Telescoping legs on an instrument stand must slide freely without rattling. This piece sits on the upper end of a 25 mm tube and guides it inside a larger tube with a 29 mm bore.

- A 3 mm pin, 28 mm long, passes through the 25 mm tube 10 mm below its end and must hold the guide in place.
- Fully drawn, the guide meets a collar at the larger tube's lower end and stops the leg from coming out. The collar's bore there is 25.1 mm.
- In that position the leg's bending is shared between the guide and a clamp whose middle lies 13 mm below the stop. The moment is 23 N m.
- Both tubes are anodised aluminium. They slide dry and must not score.
- 600 a year, indoors.

Two anodised tubes sliding dry on each other would score, so a plastic sleeve keeps them apart. Acetal slides well without grease and turns cleanly on a lathe.

The outside is 28.7 mm, 0.3 mm less than the larger tube's bore. The inside is 25.1 mm and slips over the inner tube. The wall between is 1.8 mm. A chamfer on the upper edge leads it into the tube.

The length of 40 mm comes from the fully drawn leg. The bush's middle then lies 20 + 13 = 33 mm from the clamp's, so 23 N m presses it sideways with 23,000 / 33 = 700 N. Over 28.7 × 40 mm that is about 0.6 MPa, light for acetal. A shorter bush would have both a smaller lever and a smaller area.

A 3 mm cross hole takes the pin. The pin's ends stay 0.35 mm below the surface, so they cannot scratch the bore.

CAD program (build123d, mm):

```python
"""Middle guide bush."""

from collections import namedtuple
from build123d import *

CROSS_PIN = 3
LEAD_IN = 0.5
BOND = 0.1
Tube = namedtuple("Tube", "d wall length")
UPPER_LEG = Tube(32, 1.5, 525)
MIDDLE_LEG = Tube(25, 1, 530)
GUIDE_BUSH_H = 40
BUSH_PIN_Z = -10
UP = (0, 0, 1)


def outline(points, mode=Mode.ADD):
    area = sum(a[0] * b[1] - a[1] * b[0] for a, b in zip(points, points[1:] + points[:1]))
    Polygon(*(points if area > 0 else points[::-1]), align=None, mode=mode)


def half_section(points):
    """A lathe section from (diameter, z) corners; a third number chamfers the corner, a fourth rounds it."""
    with BuildSketch(Plane.XZ) as section:
        outline([(p[0] / 2, p[1]) for p in points])
        for d, z, *edge in points:
            if edge:
                corner = section.vertices().sort_by_distance((d / 2, z, 0))[0]
                if len(edge) > 1:
                    fillet(corner, edge[1])
                else:
                    chamfer(corner, edge[0])
    return section.sketch


def cut_holes(profile, mouths, out=UP):
    """Cuts a hole of (diameter, depth) corners at each mouth; out points away from the metal."""
    corners = [(0, 0, -profile[0][1]), *[(d / 2, 0, -z) for d, z in profile]] + [(0, 0, -profile[-1][1])] * (profile[-1][0] > 0)
    tool = Solid.revolve(Face(Wire.make_polygon(corners)), 360, Axis.Z)
    add([tool.moved(Location(Plane(mouth, z_dir=out))) for mouth in mouths], mode=Mode.SUBTRACT)


def plain(d, depth, above=0):
    return [(d, -above), (d, depth)]


inner = MIDDLE_LEG
outer = UPPER_LEG

d = outer.d - 2 * outer.wall - 0.3
with BuildPart() as bush:
    revolve(half_section([(inner.d + BOND, 0), (d, 0, LEAD_IN), (d, -GUIDE_BUSH_H), (inner.d + BOND, -GUIDE_BUSH_H)]), Axis.Z)
    cut_holes(plain(CROSS_PIN, 2 * d), [(d, 0, BUSH_PIN_Z)], (1, 0, 0))

result = bush.part
```
